This is the backbone of the carriage that carries two rotary heads along a drilling rig's mast. The datum is the mast's centreline at the height of the lower wear pads.

Behind the plate:
- wear pads at ±150 mm, at heights 0 and 1,360, each on two M12 bolts 60 mm above and below its centre
- two full-height side plates, 25 mm thick, with inner faces 406 mm apart
- chain lugs on the centreline at 75 and 1,285, each 150 mm wide and 120 mm high, with two M30 nuts on its inward end, at ±39 mm and 73 mm from its middle, which need a spanner from the front

In front:
- four brackets, 680 mm wide and 30 mm thick, with undersides at 265, 573, 1,075 and 1,683
- a pot's foot with four M16 bolts, at ±55 mm and at heights -110 and 10

The heads pull 200 kN at 390 mm in front of the plate, which is 456 mm in front of the chains, and turn with up to 50 kNm. Build rate: 12 a year.

Everything on the carriage meets at this plate, so it has to be flat, weldable and open where a tool must pass. I cut it from 25 mm S355, 680 mm wide to match the brackets and 1,860 mm high. It reaches from below the pot's foot to just above the top bracket.

Between heads and chains the pull makes 200 × 0.456 = 91 kNm, which the pads and the keepers behind the rails take as a pair of forces 1.36 m apart, some 67 kN each. The torque loads them more: 50 / 0.3 = 167 kN on each rail, pressing on one and pulling on the other. Shared between two heights that is some 83 kN, and with half of the 67 kN the worst corner carries about 117 kN. The side plates behind stiffen it into a channel.

Eight 13.5 mm holes pass the pads' bolts from the front. The pot's foot gets four M16 threads. The upper two reach 3 mm under the lower chain lug, so a weld along the whole of the lug's lower edge would run into them. So I have them tapped before the lug goes on, and that edge welded only over its middle 70 mm, which ends 12 mm short of each hole. That leaves 460 of the 540 mm round the lug welded, and its chain pulls downward, which presses the lower edge against the plate. Four windows of 140 × 90 mm stand beside the chain nuts, with 20 mm corner radii to keep cracks from starting.

The model, in build123d:

```python
"""Carriage plate, from the middle of its lower edge, 145 mm below the brief's datum.

x runs across, y up, and z from the front face toward the mast. The heights in the constants are from the ground.
"""

import math
from build123d import *

Z = Vector(0, 0, 1)
ADD, CUT = Mode.ADD, Mode.SUBTRACT
SIDES = (-1, 1)
CLEAR = {3: 3.4, 6: 6.6, 8: 9, 10: 11, 12: 13.5, 16: 17.5, 20: 22}
RAIL_Y = 150
LUG_ZS = (6020, 7230)
SLIDE_T = 25
SLIDE_HALF = 340
SHOE_BOLT_Z = 60
CARRIAGE_BOTTOM, CARRIAGE_TOP, CARRIAGE_PADS = 5800, 7660, (5945, 7305)


def aim(at, way, across=None):
    """The place at a point whose z runs along a way."""
    return Location(Plane(at, x_dir=across, z_dir=way))


def moved(spots, at):
    return [(x + at[0], y + at[1]) for x, y in spots]


def outline(corners, plane=Plane.XY):
    """A sketch through corners (x, y) or (x, y, radius)."""
    marks = []
    for before, corner, after in zip(corners[-1:] + corners[:-1], corners, corners[1:] + corners[:1]):
        at = Vector(corner[:2])
        back, on = (Vector(before[:2]) - at).normalized(), (Vector(after[:2]) - at).normalized()
        if len(corner) == 2:
            marks.append([at])
            continue
        r, half = corner[2], math.radians(back.get_angle(on)) / 2
        marks.append([at + back * (r / math.tan(half)), at + (back + on).normalized() * (r / math.sin(half) - r), at + on * (r / math.tan(half))])
    with BuildSketch(plane) as sketch:
        with BuildLine():
            for mark, following in zip(marks, marks[1:] + marks[:1]):
                if len(mark) == 3:
                    ThreePointArc(*mark)
                if (following[0] - mark[-1]).length > 1e-6:
                    Line(mark[-1], following[0])
        make_face()
    return sketch.sketch


def oblong(x0, x1, y0, y1, r=0):
    return [(x, y, r) if r else (x, y) for x, y in ((x0, y0), (x1, y0), (x1, y1), (x0, y1))]


def centred(w, h, r=0, at=(0, 0)):
    return oblong(at[0] - w / 2, at[0] + w / 2, at[1] - h / 2, at[1] + h / 2, r)


def plate(t, corners, z=0, mode=ADD):
    extrude(outline(corners, Plane.XY.offset(z)), amount=t, dir=Z, mode=mode)


def rounds(d, starts, way, length, mode=ADD):
    with Locations(*(aim(start, way) for start in starts)):
        Cylinder(d / 2, length, align=(Align.CENTER, Align.CENTER, Align.MIN), mode=mode)


def discs(d, spots, z0, z1, mode=ADD):
    rounds(d, [(x, y, z0) for x, y in spots], Z, z1 - z0, mode)


def holes(d, spots, z0=-1, z1=300):
    if spots:
        discs(d, spots, z0, z1, CUT)


def slots(w, h, r, spots, t):
    shape = outline(centred(w, h, r)).face()
    extrude([Pos(*spot) * shape for spot in spots], amount=t, dir=Z, mode=CUT)


POT_BOLTS, POT_BOLT_Z = [(y, z) for y in (-55, 55) for z in (-60, 60)], 5895


def shoe_bolts(pads, bottom):
    return [z + s * SHOE_BOLT_Z - bottom for z in pads for s in SIDES]


with BuildPart() as p:
    plate(SLIDE_T, oblong(-SLIDE_HALF, SLIDE_HALF, 0, CARRIAGE_TOP - CARRIAGE_BOTTOM, 10))
    holes(CLEAR[12], [(s * RAIL_Y, z) for s in SIDES for z in shoe_bolts(CARRIAGE_PADS, CARRIAGE_BOTTOM)])
    holes(16, moved(POT_BOLTS, (0, POT_BOLT_Z - CARRIAGE_BOTTOM)))  # tapped before the lower lug goes on, whose lower edge is welded only over its middle 70 mm
    slots(140, 90, 20, [(j * 115, z - s * 110 - CARRIAGE_BOTTOM) for s, z in zip(SIDES, LUG_ZS) for j in SIDES], SLIDE_T)  # for the spanner on the chains' nuts

result = p.part
```
